A telescoping strut of a wearable chair is locked at three lengths by a part that the thumb pushes in. Sizes in mm, forward from the inner leg's rear face and up from the centre of its opening.

- Inner leg: back wall 0 to 3.2, web 12.9 to 14.5, both with an opening 12.6 wide, 14 high, corners 2.5. A groove 4.4 wide runs on to 10.7 above centre. The front wall's inner face is at 23.6.
- The leg's back is round, radius 9.
- A 2.5 mm cross pin at 10.75 forward, 8.45 up, must keep the part in.
- Outer sleeve: its wall lies 0.55 to 4.4 behind the leg, with windows 13.2 wide and 13.8 high, 30 apart.
- Coil spring, 6.8 outside, on the front wall: 22.8 long at rest, 14.4 pressed.
- The window's upper edge pushes down with 736 N, 1,472 N in sitting down.
- It must snap into each window by itself. 60,000 a year.

The load crosses from sleeve to leg through this part in shear. A block 12.4 × 13.8 mm in moulded PA6-GF30 leaves about 140 mm² at that plane, so 1,472 N gives 10.5 MPa.

It is 23 mm long. At rest it stands 3.4 mm out of the sleeve for the thumb; after 8.4 mm of travel its tail meets the front wall and its face lies 0.6 mm inside the leg. Back wall and web guide it at two places, so under load it tilts only by its play, about 1.3°.

A fin on the tail, 3 mm wide and 2.8 mm high, runs in the groove and stops against the cross pin. The spring sits on a step of a 7.6 mm bore, 8.6 mm from the face; a narrower bore goes on to 3 mm from the face and avoids a thick lump of plastic.

The face is rounded like the leg's back. Tapers above and below it, 2.6 mm long, lead it into the next window.

The part in FreeCAD (millimetres):

```python
"""Height button."""

import math

import FreeCAD as App
import Part
from FreeCAD import Vector

DRAFT = 0.6  # of the bores
CORE_DRAFT = 0.5  # of the outside and the fin
LEG_FRONT = 11
LEG_HALF = 9
LEG_FRONT_WALL = 2.2
CHAMBER_FRONT = LEG_FRONT - LEG_FRONT_WALL
BUTTON_W, BUTTON_H, BUTTON_R = 12.4, 13.8, 2.5  # at its tail
BUTTON_FACE = -22.6
BUTTON_LEAD = (2.6, 1.2)  # a taper above and below its face: length, height
BUTTON_STROKE = 8.4
BUTTON_L = CHAMBER_FRONT - BUTTON_STROKE - BUTTON_FACE
BUTTON_BORE, BUTTON_FLOOR = 7.6, 8.6  # the spring sits on a step of its bore
FIN_W = 3
FIN_H = 2.8
FIN_L = 3.2


def tan(angle):
    return math.tan(math.radians(angle))


def polar(radius, angle, centre=(0, 0)):
    return (centre[0] + radius * math.cos(math.radians(angle)), centre[1] + radius * math.sin(math.radians(angle)))


def rounded_rectangle(x, z, width, height, radius):
    """A rounded outline across the x axis, centred at height z."""
    a, b = width / 2 - radius, height / 2 - radius
    centres = [(a, z + b), (-a, z + b), (-a, z - b), (a, z - b)]
    arcs = [[Vector(x, *polar(radius, 90 * i + turn, centre)) for turn in (0, 45, 90)] for i, centre in enumerate(centres)]
    edges = []
    for before, arc in zip(arcs[-1:] + arcs, arcs):
        edges.append(Part.LineSegment(before[2], arc[0]).toShape())
        edges.append(Part.Arc(*arc).toShape())
    return Part.Wire(edges)


def tapered_block(z, width, height, radius, length):
    """A rounded block that runs from the tail toward the face and narrows by CORE_DRAFT."""
    inset = length * tan(CORE_DRAFT)
    tail = rounded_rectangle(BUTTON_L, z, width, height, radius)
    end = rounded_rectangle(BUTTON_L - length, z, width - 2 * inset, height - 2 * inset, radius - inset)
    return Part.makeLoft([tail, end], True, True)


def d_section(back, front, half):
    """Round behind and flat in front."""
    right, left = Vector(back + half, -half, 0), Vector(back + half, half, 0)
    front_right, front_left = Vector(front, -half, 0), Vector(front, half, 0)
    return Part.Face(Part.Wire([
        Part.LineSegment(right, front_right).toShape(),
        Part.LineSegment(front_right, front_left).toShape(),
        Part.LineSegment(front_left, left).toShape(),
        Part.Arc(left, Vector(back, 0, 0), right).toShape(),
    ]))


def make_height_button():
    """Its face is at x = 0, which at rest is 7.8 behind the leg's rear face. The fin on its tail lies in front of the cross pin."""
    lead, drop = BUTTON_LEAD
    button = tapered_block(0, BUTTON_W, BUTTON_H, BUTTON_R, BUTTON_L + 1)
    # its face is as round as the leg's back
    outline = d_section(0, BUTTON_L, LEG_HALF)
    outline.translate(Vector(0, 0, -BUTTON_H))
    button = button.common(outline.extrude(Vector(0, 0, 2 * BUTTON_H)))
    button = button.makeFillet(1, [e for e in button.Edges if e.CenterOfMass.x < 3])
    top = BUTTON_H / 2 - BUTTON_L * tan(CORE_DRAFT)
    for side in (-1, 1):
        low = Vector(-lead, -BUTTON_W, side * (top - 2 * drop))
        high = Vector(3 * lead, -BUTTON_W, side * (top + 2 * drop))
        corner = Vector(-lead, -BUTTON_W, side * (top + 2 * drop))
        wedge = Part.Face(Part.makePolygon([low, high, corner, low]))
        button = button.cut(wedge.extrude(Vector(0, 2 * BUTTON_W, 0)))
    fin = tapered_block(BUTTON_H / 2, FIN_W, 2 * FIN_H, 0.8, FIN_L)
    button = button.fuse(fin).removeSplitter()
    for bore, floor in ((BUTTON_BORE, BUTTON_FLOOR), (BUTTON_BORE - 2.6, 3)):
        depth = BUTTON_L - floor
        button = button.cut(Part.makeCone(bore / 2, bore / 2 - depth * tan(DRAFT), depth, Vector(BUTTON_L, 0, 0), Vector(-1, 0, 0)))
    return button


result = make_height_button()
Part.show(result)
```
